- Job: the driven gear of the stage before the reducer that turns a robot arm about its base.
- Datum: the end face of the reducer's hollow input sleeve, 114 mm across. A pilot of 83.96 mm stands 6 mm above it, with six M6 threads, 16 deep, on a 100 mm circle.
- Driving pinion: 24 teeth, module 2.5, 20 degrees, 135 mm from the sleeve's axis. Its teeth run from 2 mm below the datum to 22 mm above.
- Ratio 3.5:1.
- A fixed cable tube of 70 mm passes through the middle.
- Room: 24 mm above the datum beyond 78 mm radius, where casting bosses hang down; 36 mm further in.
- Load: 22 N m at the pinion, 50 N m at peak; 1,200 rpm here; in grease.
- 400 a year.

The ratio and the 135 mm centres fix 84 teeth of module 2.5, 215 mm over the tips. The face is 22 mm wide, level with the pinion's end and 2 mm under the bosses.

At peak the teeth carry 50 / 0.030 = 1,670 N. That bends them with about 1,670 / (22 x 2.5 x 0.43) = 71 MPa, so wear decides rather than strength. Hence 16MnCr5, hobbed and case-hardened.

The gear is a plain flat ring, turned from thick tube, because the cable tube needs the middle open anyway. Its 84 mm bore is ground after hardening, since it centres the teeth on the pilot. Six 6.6 mm holes take the screws. Clamped with about 9 kN each, these hold 6 x 9,000 x 0.1 x 0.05 = 270 N m by friction, against 175 N m at peak, so the gear needs no key.

The model, in FreeCAD:

```python
"""J1 centre gear."""

import math
import FreeCAD as App
import Part
from FreeCAD import Vector

LEAD = 0.5
CLEAR = {3: 3.4, 4: 4.5, 5: 5.5, 6: 6.6, 8: 9, 10: 11, 12: 13.5, 16: 17.5, 20: 22}


def polar(r, angle, z=0):
    return Vector(r * math.cos(math.radians(angle)), r * math.sin(math.radians(angle)), z)


def circle(d, n, start=0):
    """n places on a bolt circle."""
    return [polar(d / 2, start + 360 * k / n) for k in range(n)]


SLEEVE_PILOT = 84
J1_MODULE = 2.5
J1_TEETH = (24, 84)
J1_FACE = 22
CENTRE_GEAR_SCREWS = circle(100, 6)

BACKLASH = 0.1


def gap_half_angle(module, teeth, r, backlash=BACKLASH):
    """Half the angle of an involute tooth gap at radius r (20 degrees)."""
    involute = lambda a: math.tan(a) - a
    base = module * teeth / 2 * math.cos(math.radians(20))
    return (math.pi * module / 2 + backlash) / (module * teeth) - involute(math.radians(20)) + involute(math.acos(min(base / r, 1)))


def gear_outline(module, teeth, z, backlash=BACKLASH):
    """A spur gear's section, with a tooth on +x."""
    pitch = module * teeth / 2
    root, tip = pitch - 1.25 * module, pitch + module
    foot = max(pitch * math.cos(math.radians(20)), pitch - (0.85 if teeth < 60 else 1.05) * module)
    edges = []
    for k in range(teeth):
        at = lambda r, side, n=k: polar(r, 360 * (n + 0.5) / teeth + side * math.degrees(gap_half_angle(module, teeth, r, backlash)), z)
        edges += [
            Part.Arc(at(tip, -1), at(pitch, -1), at(foot, -1)).toShape(),
            Part.Arc(at(foot, -1), polar(root, 360 * (k + 0.5) / teeth, z), at(foot, 1)).toShape(),
            Part.Arc(at(foot, 1), at(pitch, 1), at(tip, 1)).toShape(),
            Part.LineSegment(at(tip, 1), at(tip, -1, k + 1)).toShape(),
        ]
    return Part.Face(Part.Wire(edges))


def tip_d(module, teeth):
    return module * (teeth + 2)


# Turned blank with lead-ins; the outer ones run on past the tooth tips
tip = tip_d(J1_MODULE, J1_TEETH[1]) / 2
pilot = SLEEVE_PILOT / 2
profile = [
    Vector(pilot + LEAD, 0, 0),
    Vector(tip - LEAD, 0, 0),
    Vector(tip + LEAD, 0, 2 * LEAD),
    Vector(tip + LEAD, 0, J1_FACE - 2 * LEAD),
    Vector(tip - LEAD, 0, J1_FACE),
    Vector(pilot + LEAD, 0, J1_FACE),
    Vector(pilot, 0, J1_FACE - LEAD),
    Vector(pilot, 0, LEAD),
]
blank = Part.Face(Part.makePolygon(profile + profile[:1])).revolve(Vector(0, 0, 0), Vector(0, 0, 1), 360)
# Half a tooth round, so that the seam falls in a tooth gap
blank.rotate(Vector(0, 0, 0), Vector(0, 0, 1), 180 / J1_TEETH[1])

# Teeth
teeth = gear_outline(J1_MODULE, J1_TEETH[1], -1).extrude(Vector(0, 0, J1_FACE + 2))
gear = blank.common(teeth)

# Screw holes
holes = [Part.makeCylinder(CLEAR[6] / 2, J1_FACE + 2, p - Vector(0, 0, 1)) for p in CENTRE_GEAR_SCREWS]

result = gear.cut(Part.makeCompound(holes))
Part.show(result)
```
